Snips weighing about 400 g are to hang from the butt of their lower grip. This part gives the hook something to hold.

Datum: the handle's pivot, x toward the butt, y outward.

- The grip is plastic, 21 to 22 mm wide here, and will be moulded round this part. Its inner surface runs from (152, 13) to (170, 19), and its outer surface from (149, 27.5) to (167.5, 33).
- The steel handle inside the grip ends at x = 135.
- The other grip comes as near as y = -3 when the tool is shut.
- A hook or cord of 3 mm must pass through.
- It must stand a tug of 50 N without breaking or pulling out.
- Hands brush against it, so no sharp edges.
- It lives outdoors and in damp vans.
- 200,000 are needed a year.

Polypropylene doesn't rust and is kind to the hand, and a flat ring with a foot can be moulded between two plain halves. It is 7 mm thick with 1 degree of draft, and its outer edges are rounded by 0.5 mm.

The eye lies just off the grip's inner surface, on the side toward the other grip. It is about 15 mm long and passes a cord of over 4 mm. The strap round it reaches in to about y = 7, well short of the other grip.

For a 50 N tug I treat the strap as a beam with fixed ends: 50 × 15/8 = 94 N·mm. The thinnest leg, at the rear, is about 2.3 mm deep and 7 mm wide, so it sees some 15 MPa, around half of what the plastic yields at.

The foot fills x = 138 to 165 inside the grip. A slot through it, 4 mm wide and about 22 mm long, lets the grip's plastic run through, so the loop can't pull out. Each face has a small nick in the strap.

The part in CadQuery (millimetres):

```python
"""Hanging loop."""

import math
import cadquery as cq

GRIP_DRAFT = 1
LOOP = [(138, 11, 0.6), (152, 7, 25), (161, 7.5, 10), (167.5, 10, 1.5), (166.3, 16, 6), (167, 19.5, 0.6), (165.3, 20.5, 1),
        (165, 28.3, 3), (138, 21.3, 1.5)]
LOOP_EYE = [(148, 11, 0.4), (157.5, 10, 8), (165, 11.5, 1.8), (163.7, 16.3, 2)]
LOOP_WINDOW, LOOP_WINDOW_W = [(143, 15.8), (160, 21.8)], 4
LOOP_W, LOOP_R, NICK, NICK_W = 7, 0.5, (159, 9), 0.6


def outline(corners):
    """A closed polygon of (x, y, radius) corners, ready to extrude."""
    points = [cq.Vector(x, y, 0) for x, y, _ in corners]
    face = cq.Face.makeFromWires(cq.Wire.makePolygon(points, close=True))
    for point, (_, _, radius) in zip(points, corners):
        corner = min(face.Vertices(), key=lambda v: (v.Center() - point).Length)
        face = face.fillet2D(radius, [corner])
    return cq.Workplane("XY").add(face.outerWire()).toPending()


def slot(ends, width):
    (x0, y0), (x1, y1) = ends
    length = math.hypot(x1 - x0, y1 - y0) + width
    angle = math.degrees(math.atan2(y1 - y0, x1 - x0))
    return cq.Workplane("XY", origin=((x0 + x1) / 2, (y0 + y1) / 2, 0)).slot2D(length, width, angle)


def make_hanging_loop():
    # the upper half; the openings widen away from z = 0
    half = outline(LOOP).extrude(LOOP_W / 2, taper=GRIP_DRAFT)
    half = half.faces(">Z").edges().fillet(LOOP_R)
    half = half.cut(outline(LOOP_EYE).extrude(LOOP_W / 2, taper=-GRIP_DRAFT))
    half = half.cut(slot(LOOP_WINDOW, LOOP_WINDOW_W).extrude(LOOP_W / 2, taper=-GRIP_DRAFT))
    half = half.cut(cq.Workplane("XY", origin=(*NICK, LOOP_W / 2)).box(NICK_W, LOOP_W / 2, 2 * NICK_W))
    return half.mirror("XY", union=True)


result = make_hanging_loop()
```
